Gear cover and mounting flange of a small servo. Datum: seam z 0, origin at the body's centre, mm.
- Case below: 20.5 x 8.6. Sockets 1.10 at (9.15, 3.2), (−9.15, −3.2); 1.0 screws reach z 2.9 at the other corners. Positions scatter ±0.1 between mouldings.
- Airframe: 1.7 screws at x ±13.25.
- Output gear, x 5.8: 7.22 to z 6.78, 6.8 to z 7.08, shoulder 4.9 to z 7.97, journal 4.2 to z 9.37. Its lug (160 degrees about +x, radius to 3.35, z 7.08–7.88) must stop after 80 degrees each way.
- Pin 1.0, x 1.0, to z 7.7. Its gears: up to 7.24 from the seam to z 3.58, then 3.64; thrust face z 6.60.
- Pin 0.6, x −3.15, to z 4.75. Hold its gear down at z 1.98.
- Loads: teeth 23 N, horn 7.8 N.
- See-through, survives 1 m drops; 300,000 yearly.

Position scatter decides how this cover locates. Only the 1.0 mm pin gets a round seat, of 1.01 mm. The thin pin enters a slot of 0.61 x 0.86 mm along the line between the pins. The slot stops rotation by itself, and two round 0.8 mm pegs only back it up. In their 1.10 mm sockets they have 0.15 mm each way, against ±0.1; 1.0 mm pegs would have only 0.05 mm, and could miss by 0.05 mm and strain the pins.

It is injection moulded in clear amorphous nylon (listed as PA6), tough enough for drops and for screws that cut their own threads. Walls are 0.75 mm, thinned to as little as 0.46 round the gears.

The output runs in a 4.29 mm bore, 1.4 mm long, which reaches down inside the tower. A 40-degree stop hangs from the tower's roof on the −x side and meets the lug at 80 degrees either way.

A half ring holds down the gear on the thin pin. A full ring would hit the 7.24 mm wheel that passes beside it. The tabs are 1.1 mm thick, with blended roots.

CAD program (build123d, mm):

```python
"""Top cover."""

import math
from collections import namedtuple
from build123d import *

LENGTH, WIDTH = 20.5, 8.6
COVER_H = 4.7
WALL = 0.75
COVER_DRAFT = 0.5
CORNER_R, EDGE_R, POST_BLEND, LEAD_IN = 0.25, 0.2, 0.7, 0.15
POST_X = 9.15
POST_Y = 3.2
POST_R = 1.05
SCREWS = [(POST_X, -POST_Y), (-POST_X, POST_Y)]
PEGS = [(POST_X, POST_Y), (-POST_X, -POST_Y)]
TOP_PEG_D = 0.8  # leaves 0.15 each way in the sockets, for a scatter of 0.1
PEG_L = 1.3
PILOT_D, PILOT_DEPTH = 0.85, 3.8
Mesh = namedtuple("Mesh", "module pinion wheel centres shift pinion_d wheel_d")
MESH_2 = Mesh(0.15, 9, 46, 4.15, 0.4, 1.75, 7.12)  # gear 1 to gear 2
MESH_5 = Mesh(0.35, 8, 19, 4.8, 0.15, 3.64, 7.22)  # gear 4 to the output
OUTPUT_X = 5.8
PIN_B_X = OUTPUT_X - MESH_5.centres
PIN_A_X = PIN_B_X - MESH_2.centres
NECK_PLAY = 0.09
PILOT_PLAY = 0.01
SEAT_PLAY = 0.05
RUNNING_GAP = 0.2
END_PLAY = 0.03  # at each of the three thrust faces of a stack
PAD_H = 0.1
HUB_H = 0.07
GEAR_2_WHEEL = 0.8
GEAR_3_WHEEL = 0.85
GEAR_4_WHEEL = 1.4
LAST_FACE = 2.75
GEAR_2_Z = PAD_H + END_PLAY
GEAR_3_Z = GEAR_2_Z + GEAR_2_WHEEL + RUNNING_GAP
GEAR_4_Z = GEAR_3_Z + GEAR_3_WHEEL + RUNNING_GAP
OUTPUT_Z = GEAR_4_Z + GEAR_4_WHEEL + RUNNING_GAP
GEAR_1_Z = GEAR_4_Z - RUNNING_GAP  # its flat face: gear 1 lies pinion down
GEAR_4_H = OUTPUT_Z + LAST_FACE + HUB_H - GEAR_4_Z
PIN_A_D, PIN_A_L, PIN_A_Z = 0.6, 6, -1.25
PIN_B_D, PIN_B_L, PIN_B_Z = 1.0, 10, -2.3
PIN_END_PLAY = 0.1  # under the floors of the cover's seats
PIN_A_SLOT = 0.25  # pin A's seat in the cover is so much longer than wide, along the line to pin B
TAB_T, TAB_SPAN, TAB_STRAIGHT, TAB_ROOT_R = 1.1, 32.9, 27.4, 0.35
MOUNT_PITCH, MOUNT_D = 26.5, 2.0  # for M2 or 1.7 mm servo screws
TOWER_D, TOWER_H = 8.48, 9.4
SLEEVE_D, BEARING_L = 5.6, 1.4  # the output's bearing reaches down under the tower's roof
WHEEL_ROOM_D, TEETH_ROOM_H, COLLAR_ROOM_D = 7.52, 6.9, 7.05
SMALL_TOWER_D, SMALL_TOWER_H, PINION_ROOM_D = 4.8, 7.25, 3.9
BOSS_D, BOSS_A_H, BOSS_B_H = 1.85, 5.55, 8.45
DIMPLE_X, DIMPLE_D, DIMPLE_DEPTH, PIP_D = -6.05, 3.0, 0.2, 1.2
KEEPER_D, KEEPER_BORE, KEEPER_ARC = 2.4, 1.2, 160  # half boss that keeps gear 1 down
STOP_R, STOP_Z, STOP_ARC = 2.55, 7.2, 40  # stop under the tower's roof
NECK_D = 4.2
BASE = (Align.CENTER, Align.CENTER, Align.MIN)
TOP = (Align.CENTER, Align.CENTER, Align.MAX)


def level(z):
    return Plane.XY.offset(z)


def polar(r, degrees):
    return r * math.cos(math.radians(degrees)), r * math.sin(math.radians(degrees))


def sector(inner_r, outer_r, start, arc):
    with BuildSketch(mode=Mode.PRIVATE) as outline:
        with BuildLine():
            for r in (inner_r, outer_r):
                CenterArc((0, 0), r, start, arc)
            for angle in (start, start + arc):
                Line(polar(inner_r, angle), polar(outer_r, angle))
        make_face()
    return outline.sketch


def case_room(depth, angle, post_r=POST_R):
    """Cutter for the inside of a case piece, from its rim at z = 0, leaving the four corner posts."""
    with BuildPart(mode=Mode.PRIVATE) as room:
        with BuildSketch() as outline:
            Rectangle(LENGTH - 2 * WALL, WIDTH - 2 * WALL)
            with Locations(*SCREWS, *PEGS):
                Circle(post_r, mode=Mode.SUBTRACT)
            fillet(outline.vertices(), POST_BLEND)
        extrude(amount=depth)
        draft(room.faces().filter_by(Plane.XY, reverse=True), Plane.XY, angle)
        fillet(room.faces().sort_by(Axis.Z)[-1].edges(), EDGE_R)
    return room.part


def eased_bore(d, depth, lead_in=LEAD_IN):
    """Cutter for a bore with a lead-in, from its mouth at z = 0 up to its floor."""
    with BuildPart(mode=Mode.PRIVATE) as cutter:
        Cylinder(d / 2, depth, align=BASE)
        Cone(d / 2 + lead_in, d / 2, lead_in, align=BASE)
    return cutter.part


def eased_slot(width, length, depth):
    """Cutter for a slot along x with a lead-in, from its mouth at z = 0 up to its floor."""
    with BuildPart(mode=Mode.PRIVATE) as cutter:
        with BuildSketch():
            SlotOverall(length, width)
        extrude(amount=depth)
        with BuildSketch():
            SlotOverall(length + 2 * LEAD_IN, width + 2 * LEAD_IN)
        extrude(amount=LEAD_IN, taper=45)
    return cutter.part


def peg(d, length=PEG_L):
    with BuildPart(mode=Mode.PRIVATE) as stud:
        Cylinder(d / 2, length, align=BASE)
        chamfer(stud.edges().sort_by(Axis.Z)[-1], LEAD_IN)
    return stud.part


ceiling, tower_ceiling, small_ceiling = COVER_H - WALL, TOWER_H - WALL, GEAR_4_Z + GEAR_4_H + END_PLAY
with BuildPart() as cover:
    with BuildSketch():
        RectangleRounded(LENGTH, WIDTH, CORNER_R)
    extrude(amount=COVER_H, taper=COVER_DRAFT)
    # mounting tabs, blended into the end walls
    with BuildSketch():
        with BuildLine():
            for side in (-1, 1):
                Line((-TAB_STRAIGHT / 2, side * WIDTH / 2), (TAB_STRAIGHT / 2, side * WIDTH / 2))
                ThreePointArc((side * TAB_STRAIGHT / 2, -WIDTH / 2), (side * TAB_SPAN / 2, 0), (side * TAB_STRAIGHT / 2, WIDTH / 2))
        make_face()
    extrude(amount=TAB_T, taper=COVER_DRAFT)
    with GridLocations(MOUNT_PITCH, 0, 2, 1):
        Hole(MOUNT_D / 2)
    root_x = LENGTH / 2 - (TAB_T + TAB_ROOT_R) * math.tan(math.radians(COVER_DRAFT))
    for turn in (0, 180):
        with BuildSketch(Plane.XZ.rotated((0, 0, turn))):
            with Locations((root_x, TAB_T)):
                Rectangle(2 * TAB_ROOT_R, 2 * TAB_ROOT_R)
            with Locations((root_x + TAB_ROOT_R, TAB_T + TAB_ROOT_R)):
                Circle(TAB_ROOT_R, mode=Mode.SUBTRACT)
        extrude(amount=WIDTH / 2 - CORNER_R - SEAT_PLAY, both=True)
    # towers and pin bosses; pin B's boss runs on into the tower
    for x, d, h, run in ((OUTPUT_X, TOWER_D, TOWER_H, 0), (PIN_B_X, SMALL_TOWER_D, SMALL_TOWER_H, 0), (PIN_B_X, BOSS_D, BOSS_B_H, BOSS_D), (PIN_A_X, BOSS_D, BOSS_A_H, 0)):
        with BuildPart(level(COVER_H)) as tower:
            with BuildSketch(level(COVER_H)):
                with Locations((x, 0)):
                    if run:
                        SlotCenterPoint((run / 2, 0), (run, 0), d)
                    else:
                        Circle(d / 2)
            extrude(amount=h - COVER_H, taper=COVER_DRAFT)
            fillet(tower.faces().sort_by(Axis.Z)[-1].edges(), EDGE_R)
    # gear room; the walls are scalloped where the large wheels run
    add(case_room(ceiling, COVER_DRAFT), mode=Mode.SUBTRACT)
    for x, d, start, end in ((PIN_B_X, WHEEL_ROOM_D, 0, ceiling), (OUTPUT_X, WHEEL_ROOM_D, 0, TEETH_ROOM_H), (OUTPUT_X, COLLAR_ROOM_D, TEETH_ROOM_H, tower_ceiling), (PIN_B_X, PINION_ROOM_D, ceiling, small_ceiling)):
        with BuildSketch(level(start)):
            with Locations((x, 0)):
                Circle(d / 2)
        extrude(amount=end - start, taper=COVER_DRAFT, mode=Mode.SUBTRACT)
    # end stop for both ways, and the output's bearing
    extrude(Pos(OUTPUT_X, 0, STOP_Z) * sector(STOP_R, WHEEL_ROOM_D / 2, 180 - STOP_ARC / 2, STOP_ARC), tower_ceiling - STOP_Z, dir=(0, 0, 1))
    with Locations((OUTPUT_X, 0, TOWER_H - BEARING_L)):
        Cylinder(SLEEVE_D / 2, BEARING_L - WALL, align=BASE)
        add(eased_bore(NECK_D + NECK_PLAY, BEARING_L, LEAD_IN / 2), mode=Mode.SUBTRACT)
    # dimple with a pip in it, and a pad behind it to keep the wall even
    with Locations((DIMPLE_X, 0, ceiling)):
        Cone(DIMPLE_D / 2, DIMPLE_D / 2 + WALL, DIMPLE_DEPTH, align=TOP)
    with Locations((DIMPLE_X, 0, COVER_H)):
        Cone(DIMPLE_D / 2 - DIMPLE_DEPTH, DIMPLE_D / 2, DIMPLE_DEPTH, align=TOP, mode=Mode.SUBTRACT)
    with Locations((DIMPLE_X, 0, COVER_H - DIMPLE_DEPTH)):
        Cone((PIP_D + DIMPLE_DEPTH) / 2, PIP_D / 2, DIMPLE_DEPTH / 2, align=BASE)
    # seats for the pins' upper ends: pin B's is round, pin A's a slot whose flanks take the teeth's driving force
    with Locations((PIN_A_X, 0, ceiling)):
        add(eased_slot(PIN_A_D + PILOT_PLAY, PIN_A_D + PILOT_PLAY + PIN_A_SLOT, PIN_A_Z + PIN_A_L + PIN_END_PLAY - ceiling), mode=Mode.SUBTRACT)
    with Locations((PIN_B_X, 0, small_ceiling)):
        add(eased_bore(PIN_B_D + PILOT_PLAY, PIN_B_Z + PIN_B_L + PIN_END_PLAY - small_ceiling), mode=Mode.SUBTRACT)
    keeper_z = GEAR_1_Z + END_PLAY
    extrude(Pos(PIN_A_X, 0, keeper_z) * sector(KEEPER_BORE / 2, KEEPER_D / 2, 180 - KEEPER_ARC / 2, KEEPER_ARC), ceiling - keeper_z, dir=(0, 0, 1))
    # corners: pilot holes on one diagonal; on the other, loose pegs that back up pin A's slot
    with Locations(*SCREWS):
        add(eased_bore(PILOT_D, PILOT_DEPTH), mode=Mode.SUBTRACT)
    with Locations(*PEGS):
        add(peg(TOP_PEG_D), rotation=(180, 0, 0))

result = cover.part
```
